- Link in a robot gripper: a sliding nut swings it, and it carries a finger.
- Datum: its pivot, a 3 mm pin, and the middle of the gripper's height.
- Finger: on a second 3 mm pin, 62 mm away; its root is 21.6 mm high.
- Nut: also 21.6 mm high, with a 3 mm pin that reaches 16 mm up and down. The pin runs on a straight line 14 mm from the pivot, 7.6 mm to each side of the nearest point.
- Swing: 4 to 61 degrees from the nut's line of travel; at 32.5 degrees the nut is halfway.
- Force from the nut on this link: 225 N rated, 450 N peak.
- Room: 34 mm high inside the case. A parallel link comes within 5 mm of the line through the two pins.
- Crumbs and drink get in.
- 600 a year.

Nut and finger both sit at mid-height, so the link straddles them: two ears, each 5.85 mm thick, 22 mm apart, joined by a web between 22 and 40 mm from the pivot. Overall it is 33.7 mm high. At 8 mm wide it clears its neighbour by 1 mm.

The nut moves straight while the link turns, so its pin needs a slot. I put a fork on each ear, 122.5 degrees from the link, so that it stands square to the travel at mid-stroke. The pin then wanders only from 14 to 15.9 mm from the pivot. The slot is open at its end for assembly and runs to 18.5 mm.

The tines are the weak point, at 1.85 mm thick. At peak, each ear's fork takes about 256 N some 2.9 mm from the tine's root: 742 / 3.34 = 222 MPa. That is too near the yield of 6061, so the link is 7075-T6, milled and anodised. The pin holes are 3.1 mm, to turn freely.

CAD program (CadQuery, mm):

```python
"""Finger crank."""

import cadquery as cq

GRIP_ROOM = 17
LINK = 62
LINK_WIDE = 8
LINK_GAP = 11
LINK_OPEN = 61
LINK_SHUT = 4
PIN_HOLE = 3.1
LINK_MID = (LINK_OPEN + LINK_SHUT) / 2

r, high = LINK_WIDE / 2, GRIP_ROOM - 0.15

link = (
    cq.Workplane("XY")
    .center(0, LINK / 2)
    .slot2D(LINK + 2 * r, LINK_WIDE, 90)
    .extrude(high, both=True)
)

swing = (
    cq.Workplane("XY")
    .box(18.5, 6.8, 2 * high)
    .edges("|Z")
    .fillet(0.8)
    .translate((-18.5 / 2, 0, 0))
)
slot = (
    cq.Workplane("XY")
    .center(-(22 + 11.5) / 2, 0)
    .slot2D(22 - 11.5, PIN_HOLE)
    .extrude(high, both=True)
)
link = link.union(swing.cut(slot).rotate((0, 0, 0), (0, 0, 1), LINK_MID))

for y0, y1 in ((-30, 22), (40, LINK + 20)):
    link = link.cut(
        cq.Workplane("XY").box(35, y1 - y0, 2 * LINK_GAP).translate((-7.5, (y0 + y1) / 2, 0))
    )

link = (
    link.faces(">Z")
    .workplane(origin=(0, 0, high))
    .pushPoints([(0, 0), (0, LINK)])
    .hole(PIN_HOLE)
)

result = link
```
